Design the upper housing of a steering servo; it also mounts the servo in a car. From the centre of the servo's base, z up, shafts at y = 0:

- Joint to the housing below: z 22, over a lip 37.6 x 17.6 x 1.0, its corners cut off at 45° (x + y = 22.3) to clear the screws. Four 2 mm thread-forming screws on 35 x 15 end at z 29.1.
- Gears inside: 17.1 across at x 10 to z 29.3, 14.5 across at x -1 to z 32.1; at x -10, 15.1 across to z 25.2, 9.4 to z 29.3 and 5.1 to z 32.1.
- Chassis: mounting face at z 27.2, 4.7 holes on 49 x 10, at most 60 overall.
- Bearing: 10 across, x 10, z 32.4 to 34.9, 177 N. The 6 mm shaft leaves upward through a seal of 0.8 cord; a horn turns above z 37.
- Two pin bushes, 3.6 x 1.7, at x -1 and -10 from z 32.2, 160 N.
- Stop on the output: 2 wide, radius 7.2, z 29.3 to 31.9. Halt it ±95° from +x against 1.35 N m.

Outdoors, splashes, 20,000 a year.

Tabs, bearing seat and stops in one piece call for moulding; PBT-GF30 gives the stiffness. The outline is widest at the tabs' underside, so the mould parts there and the walls draft 0.5° both ways.

The bearing seat is 9.97, which grips the outer ring by 0.03, in a boss 12.4 across. Above it a pocket 7.3 across squeezes the seal on the shaft.

Two lugs hang from the roof to z 29.9. They overlap the stop by 1.8 radially and 2.0 in height. Between the rounded corners 1.4 x 2.0 is flat; 1.35 N m at a radius of 6.3 puts 214 N there, or 76 MPa. Each lug is 3.6 thick and cored by a 1.4 hole, which keeps the section thin enough to mould without a deep sink.

The bushes are laid in the mould, so their places come from the tool. Each stands 0.2 proud, and the gears run against brass. The screws cut into 1.7 pilots with a wider mouth. A groove round the lip takes a sealing ring.

The model, in build123d:

```python
"""Top case."""

import math
from typing import NamedTuple
from build123d import *

UP = (Align.CENTER, Align.CENTER, Align.MIN)
LENGTH, WIDTH, HEIGHT, CORNER_R = 40.0, 20.0, 36.6, 1.3
DRAFT, PAD_DRAFT, SHUT_OFF, DISC_DRAFT = 0.5, 2.0, 3.0, 10.0
SEAM_Z = 22.0
SEAM_BREAK = 0.1
TAB_Z, TAB_T, TAB_L, TAB_W, TAB_R, TAB_EDGE_R, TAB_ROOT_R = 27.2, 2.3, 54.4, 18.8, 0.9, 0.15, 0.6
MOUNT_X, MOUNT_Y, MOUNT_D, MOUTH = 49.0, 10.0, 4.7, 3.6  # standard servo bay, 49 x 10
RIB_L, RIB_W, RIB_H = 49.8, 2.0, 0.8
LOW_Z, KNEE_X, SHOULDER_Z, TOP_Z, EDGE_R, FOOT_R = TAB_Z + TAB_T + RIB_H, -0.8, 34.3, 35.0, 0.6, 0.2
NOSE_X, NOSE_Z = 16.0, 32.3
PAD_FOOT_X, PAD_X0, PAD_X1, PAD_W, PAD_R = -15.9, -13.7, -1.1, 17.6, 0.9
LOBE_R, GROOVE, PLATFORM_X, PLATFORM_FOOT_X, TOP_EDGE_R = 2.2, 1.1, 17.5, 19.3, 0.25
BOSS_D, BOSS_TOP_D, DISC_D, DISC_H = 13.8, 11.0, 9.8, 0.2
LABEL_X = -7.4
LABEL_L = 10.4
LABEL_W = 16.0
LABEL_R = 0.3
LABEL_SINK = 0.2


class Gear(NamedTuple):
    module: float
    teeth: int
    shift: float
    backlash: float = 0.0
    angle: float = 20.0

    @property
    def pitch_r(self):
        return self.module * self.teeth / 2

    @property
    def tip_r(self):
        return self.pitch_r + self.module * (1 + self.shift)

    @property
    def root_r(self):
        return self.tip_r - 2.25 * self.module


def mesh(module, pinion, wheel, backlash):
    return Gear(module, pinion, SHIFT), Gear(module, wheel, -SHIFT, backlash)


SHIFT = 0.4
PINION_2, WHEEL_3 = mesh(0.4, 10, 35, 0.03)
PINION_3, OUTPUT_WHEEL = mesh(0.5, 11, 33, 0.04)
OUTPUT_X = 10.0
CENTRE_X = OUTPUT_X - OUTPUT_WHEEL.pitch_r - PINION_3.pitch_r
OUTER_X = CENTRE_X - WHEEL_3.pitch_r - PINION_2.pitch_r
FACE_1, FACE_2, FACE_3, FACE_4 = 1.0, 1.3, 2.2, 3.5
GEAR_1_Z, PASSING, END_PLAY = 22.3, 0.6, 0.1  # gears that overlap in plan lie PASSING apart, twice what their end play can take up
GEAR_2_Z = GEAR_1_Z + FACE_1 + PASSING
GEAR_3_Z = OUTPUT_Z = GEAR_2_Z + FACE_2 + PASSING
BELL_TOP_Z = OUTPUT_Z + FACE_4
GEAR_TOP_Z = BELL_TOP_Z + PASSING + FACE_3
BREAK = 0.1
BUSH_D, BUSH_L, BUSH_BOSS_D, BUSH_PROUD = 3.6, 1.7, 5.8, 0.2
TOP_BUSH_Z = GEAR_TOP_Z + END_PLAY
BEARING_D = 10.0
BEARING_W = 2.5
CASE_SEAT_D = BEARING_D - 0.03
UPPER_BEARING_Z = 32.4
STOP_T = 2.0
TRAVEL = 95.0
LUG_R, LUG_L, LUG_T, LUG_Z, LUG_CORE_R, LUG_CORE_D = 5.4, 4.0, 3.6, 29.9, 7.1, 1.4  # the lugs that the output's stop meets
SEAL_POCKET_D = 7.3
SEAL_POCKET_H = 1.0
SHAFT_HOLE = 6.2
GEAR_ROOM = (37.7, 17.7, 22.4)
ROOM_R = 1.4
CEILING_Z = 33.4
ROOF_T = 1.1
BEARING_BOSS_D = 12.4
LEAD_IN = 0.3
ROOM_KNEE_X, ROOM_NOSE_X, PAD_ROOM_X, PAD_ROOM_W = -0.5, 15.5, -14.8, 15.6
LIP_PLAY = 0.05
INSIDE_R = 0.4
RING_GROOVE_W = 0.76
RING_GROOVE_H = 0.44
PILOT_RELIEF_D = 3.0
SCREW_X = 35.0
SCREW_Y = 15.0
SCREW_PILOT = 1.7
SCREW_CLEAR = 2.2
SCREW_LEAD_IN = 1.5
PILOT_TOP_Z = 29.8
CORING_L = 2.4
CORING_D = 1.4


def lean(height, angle=DRAFT):
    return height * math.tan(math.radians(angle))


def level(z):
    return Plane.XY.offset(z)


def case_outline(z):
    """The case's outside at height z; it is widest at the tabs' underside."""
    inset = lean(abs(TAB_Z - z))
    with BuildSketch(level(z), mode=Mode.PRIVATE) as outline:
        RectangleRounded(LENGTH - 2 * inset, WIDTH - 2 * inset, CORNER_R - inset)
    return outline.sketch


def octagon(room, z, grow=0.0, radius=ROOM_R):
    """A room whose corners are cut off for the four case screws."""
    x, y, diagonal = room[0] / 2 + grow, room[1] / 2 + grow, room[2] + grow * math.sqrt(2)
    half = [(x, x - diagonal), (x, diagonal - x), (diagonal - y, y), (y - diagonal, y)]
    with BuildSketch(level(z), mode=Mode.PRIVATE) as outline:
        Polygon(*half, *[(-a, -b) for a, b in half], align=None)
        fillet(outline.vertices(), radius + grow)
    return outline.sketch


def disc(d, z, x=0.0, y=0.0):
    with BuildSketch(level(z), mode=Mode.PRIVATE) as outline:
        with Locations((x, y)):
            Circle(d / 2)
    return outline.sketch


def section(*points):
    """A closed outline of (x, z) points, to revolve or to extrude across the case."""
    with BuildSketch(Plane.XZ, mode=Mode.PRIVATE) as outline:
        Polygon(*points, align=None)
    return outline.sketch


def slope_z(x):
    """Height of the sloping shoulder."""
    return LOW_Z + (SHOULDER_Z - LOW_Z) * (x + LENGTH / 2) / (KNEE_X + LENGTH / 2)


def tabs():
    """Both mounting tabs, each with two open holes, a rib on top and a blend below."""
    with BuildPart(mode=Mode.PRIVATE) as rib:
        with BuildSketch(level(TAB_Z + TAB_T)):
            SlotOverall(RIB_L, RIB_W)
        extrude(amount=RIB_H, taper=SHUT_OFF)
        fillet(rib.edges().group_by(Axis.Z)[-1], TOP_EDGE_R)
    span = LENGTH + 2 * TAB_ROOT_R - BREAK
    with BuildPart(mode=Mode.PRIVATE) as root:
        with BuildSketch(level(TAB_Z)):
            Rectangle(span, TAB_W)
        extrude(amount=-TAB_ROOT_R, taper=SHUT_OFF)
        with BuildSketch(Plane.XZ):
            with Locations((0, TAB_Z - TAB_ROOT_R)), GridLocations(span, 0, 2, 1):
                Circle(TAB_ROOT_R)
        extrude(amount=WIDTH, both=True, mode=Mode.SUBTRACT)
    with BuildPart(mode=Mode.PRIVATE) as plate:
        with BuildSketch(level(TAB_Z)):
            RectangleRounded(TAB_L, TAB_W, TAB_R)
            with GridLocations(MOUNT_X, MOUNT_Y, 2, 2):
                Circle(MOUNT_D / 2, mode=Mode.SUBTRACT)
            with GridLocations(TAB_L, MOUNT_Y, 2, 2):
                Rectangle(TAB_L - MOUNT_X, MOUTH, mode=Mode.SUBTRACT)
        extrude(amount=TAB_T, taper=DRAFT)
        fillet(plate.edges().group_by(Axis.Z)[-1], TAB_EDGE_R)
        add([rib.part, root.part])
    return plate.part


def top_skin():
    with BuildPart(mode=Mode.PRIVATE) as shoulder:
        extrude(case_outline(TAB_Z), SHOULDER_Z - TAB_Z, taper=DRAFT)
        extrude(section((-LENGTH / 2, LOW_Z), (KNEE_X, SHOULDER_Z), (-LENGTH / 2, SHOULDER_Z)), WIDTH, both=True, mode=Mode.SUBTRACT)
        extrude(section((LENGTH / 2, NOSE_Z), (LENGTH / 2, SHOULDER_Z), (NOSE_X, SHOULDER_Z)), WIDTH, both=True, mode=Mode.SUBTRACT)
        rim = [e for e in shoulder.edges() if e.bounding_box().min.Z > LOW_Z - 0.1]
        fillet([e for e in rim if abs(e.center().Y) > 1 or abs(e.center().X) > NOSE_X + 1], EDGE_R)
    with BuildPart(mode=Mode.PRIVATE) as pad:
        for z, x0, side in ((LOW_Z, PAD_FOOT_X, lean(TOP_Z - LOW_Z, PAD_DRAFT)), (TOP_Z, PAD_X0, 0)):
            with BuildSketch(level(z)):
                with Locations(((x0 + PAD_X1 + side) / 2, 0)):
                    RectangleRounded(PAD_X1 + side - x0, PAD_W + 2 * side, PAD_R)
        loft()
        fillet(pad.edges().group_by(Axis.Z)[-1], TOP_EDGE_R)
    with BuildPart(mode=Mode.PRIVATE) as lobe:
        extrude(disc(2 * LOBE_R, TOP_Z, PAD_X1), NOSE_Z - TOP_Z, taper=-PAD_DRAFT)
        fillet(lobe.edges().group_by(Axis.Z)[-1], TOP_EDGE_R)
        with Locations((PAD_X1 - 2 * TOP_EDGE_R, 0, 0)):
            Box(LENGTH, WIDTH, HEIGHT, align=(Align.MAX, Align.CENTER, Align.MIN), mode=Mode.SUBTRACT)
    with BuildPart(mode=Mode.PRIVATE) as platform:
        for z, x1, side in ((NOSE_Z, PLATFORM_FOOT_X, lean(TOP_Z - NOSE_Z, PAD_DRAFT)), (TOP_Z, PLATFORM_X, 0)):
            with BuildSketch(level(z)):
                with Locations(((PAD_X1 + GROOVE - side + x1) / 2, 0)):
                    RectangleRounded(x1 + side - PAD_X1 - GROOVE, PAD_W + 2 * side, PAD_R)
        loft()
        extrude(disc(2 * (LOBE_R + GROOVE), TOP_Z, PAD_X1), NOSE_Z - TOP_Z, taper=PAD_DRAFT, mode=Mode.SUBTRACT)
        fillet(platform.edges().group_by(Axis.Z)[-1], TOP_EDGE_R)
    with BuildPart(mode=Mode.PRIVATE) as boss:
        with Locations((OUTPUT_X, 0, TOP_Z)):
            Cone(BOSS_D / 2, BOSS_TOP_D / 2, HEIGHT - DISC_H - TOP_Z, align=UP)
        fillet(boss.edges().group_by(Axis.Z)[-1], TOP_EDGE_R)
        extrude(disc(DISC_D, HEIGHT - DISC_H, OUTPUT_X), DISC_H, taper=DISC_DRAFT)
    with BuildPart(mode=Mode.PRIVATE) as skin:
        add(shoulder.part)
        add(pad.part)
        fillet(skin.edges(Select.NEW), FOOT_R)
        add([lobe.part, platform.part, boss.part])
        fillet([e for e in skin.edges().filter_by(GeomType.CIRCLE) if abs(e.radius - BOSS_D / 2) < 0.01], FOOT_R)
        extrude(case_outline(TAB_Z), SEAM_Z - TAB_Z, taper=DRAFT)
        chamfer(skin.edges().group_by(Axis.Z)[0], SEAM_BREAK)
        with BuildSketch(level(TOP_Z)):
            with Locations((LABEL_X, 0)):
                RectangleRounded(LABEL_L, LABEL_W, LABEL_R)
        extrude(amount=-LABEL_SINK, taper=SHUT_OFF, mode=Mode.SUBTRACT)
        add(tabs())
    return skin.part


def gear_room():
    """The hollow of the top case with its bosses, seats and stop lugs."""
    wall_x, boss_z = GEAR_ROOM[0] / 2, TOP_BUSH_Z + BUSH_PROUD
    with BuildPart(mode=Mode.PRIVATE) as room:
        extrude(octagon(GEAR_ROOM, SEAM_Z), CEILING_Z - SEAM_Z, taper=DRAFT)
        extrude(section((-wall_x, slope_z(-wall_x) - ROOF_T), (ROOM_KNEE_X, CEILING_Z), (-wall_x, CEILING_Z)), WIDTH, both=True, mode=Mode.SUBTRACT)
        extrude(section((wall_x, NOSE_Z - ROOF_T / 2), (wall_x, CEILING_Z), (ROOM_NOSE_X, CEILING_Z)), WIDTH, both=True, mode=Mode.SUBTRACT)
        fillet([e for e in room.edges() if e.bounding_box().min.Z > SEAM_Z + 1 and e.bounding_box().size.Y < WIDTH / 2 + 1], INSIDE_R)
        for z, x0, side in ((BELL_TOP_Z, PAD_ROOM_X, lean(CEILING_Z - BELL_TOP_Z, PAD_DRAFT)), (CEILING_Z, PAD_X0 + ROOF_T / 2, 0)):
            with BuildSketch(level(z)):
                with Locations(((x0 + OUTPUT_X) / 2, 0)):
                    RectangleRounded(OUTPUT_X - x0, PAD_ROOM_W + 2 * side, EDGE_R)
        loft()
        extrude(octagon(GEAR_ROOM, SEAM_Z, RING_GROOVE_W - LIP_PLAY), RING_GROOVE_H, taper=DRAFT)
        for x in (CENTRE_X, OUTER_X):
            extrude(disc(BUSH_BOSS_D, boss_z, x), CEILING_Z - boss_z, taper=-SHUT_OFF, mode=Mode.SUBTRACT)
        with BuildSketch(level(boss_z)):
            with Locations((OUTER_X - BUSH_BOSS_D / 2, 0)):
                Rectangle(BUSH_D, BUSH_D)
        extrude(amount=CEILING_Z - boss_z, taper=-SHUT_OFF, mode=Mode.SUBTRACT)
        extrude(disc(BEARING_BOSS_D, UPPER_BEARING_Z, OUTPUT_X), CEILING_Z - UPPER_BEARING_Z, taper=-SHUT_OFF, mode=Mode.SUBTRACT)
        for side in (1, -1):
            middle = side * (STOP_T / 2 - lean(LUG_Z - OUTPUT_Z - FACE_4) + LUG_T / 2)
            with BuildSketch(level(LUG_Z)):
                with Locations(Location((OUTPUT_X, 0), side * TRAVEL)):
                    with Locations((LUG_R + LUG_L / 2, middle)):
                        RectangleRounded(LUG_L, LUG_T, 2 * BREAK)
                    with Locations((LUG_CORE_R, middle)):
                        Circle(LUG_CORE_D / 2, mode=Mode.SUBTRACT)
            extrude(amount=CEILING_Z - LUG_Z, taper=-DRAFT, mode=Mode.SUBTRACT)
        for x in (CENTRE_X, OUTER_X):
            with Locations((x, 0, boss_z)):
                Cylinder(BUSH_D / 2, BUSH_L - BUSH_PROUD, align=UP)
        seat_z, seal_z, r = UPPER_BEARING_Z + BEARING_W, UPPER_BEARING_Z + BEARING_W + SEAL_POCKET_H, CASE_SEAT_D / 2
        revolve(Pos(OUTPUT_X, 0) * section((0, UPPER_BEARING_Z), (r + LEAD_IN, UPPER_BEARING_Z), (r, UPPER_BEARING_Z + LEAD_IN), (r, seat_z), (SEAL_POCKET_D / 2, seat_z),
                                           (SEAL_POCKET_D / 2, seal_z), (SHAFT_HOLE / 2, seal_z), (SHAFT_HOLE / 2, HEIGHT), (0, HEIGHT)), Axis((OUTPUT_X, 0, 0), (0, 0, 1)))
    return room.part


with BuildPart() as case:
    add(top_skin())
    add(gear_room(), mode=Mode.SUBTRACT)
    with Locations((0, 0, SEAM_Z)), GridLocations(SCREW_X, SCREW_Y, 2, 2):  # screw pilots
        Cylinder(SCREW_PILOT / 2, PILOT_TOP_Z - SEAM_Z, align=UP, mode=Mode.SUBTRACT)
        Cone(SCREW_CLEAR / 2, SCREW_PILOT / 2, SCREW_LEAD_IN, align=UP, mode=Mode.SUBTRACT)
        Cylinder(PILOT_RELIEF_D / 2, RING_GROOVE_H, align=UP, mode=Mode.SUBTRACT)
    with Locations((SCREW_X / 2, 0, PILOT_TOP_Z)), GridLocations(0, SCREW_Y, 1, 2):  # the two tall corners are cored
        Cone(SCREW_PILOT / 2, CORING_D / 2, CORING_L, align=UP, mode=Mode.SUBTRACT)

result = case.part
```
